The red digits of an outdoor mower's display are read through this clear cover, which closes an opening of 55 × 29 mm with 4 mm corners in a plastic panel. A 0.4 mm printed foil with the same opening lies over its rim and stands 0.1 mm above the panel; the display's face lies 3.5 mm below the panel's surface, and a 20 N thumb must not push the window onto it. The panel has room for a rim of 5 mm all round; 30,000 a year.

Polycarbonate is clear and doesn't shatter under a thumb or a dropped tool. Plain sheet yellows and turns brittle in the sun, so this one must be a UV-stabilised grade. A flat sheet needs only a steel-rule die, so no mould is made for it.

Thickness follows from the thumb. With 1 mm of sheet under the foil, the underside lies 1.3 mm below the panel's surface, which leaves 2.2 mm to the display. A plate of 29 × 55 mm held at its edges sinks 0.178 × 20 × 29² / (2,350 × 1³) = 1.3 mm. 

The outline is 61 × 35 mm with 7 mm corners. That gives an even 3 mm rim for bonding, hidden under the foil.

The part in CadQuery (millimetres):

```python
"""Window."""

import cadquery as cq

WINDOW = (55, 29, 4)
WINDOW_T = 1.0


result = (
    cq.Workplane("XY")
    .rect(WINDOW[0] + 6, WINDOW[1] + 6)
    .extrude(WINDOW_T)
    .edges("|Z")
    .fillet(WINDOW[2] + 3)
)
```
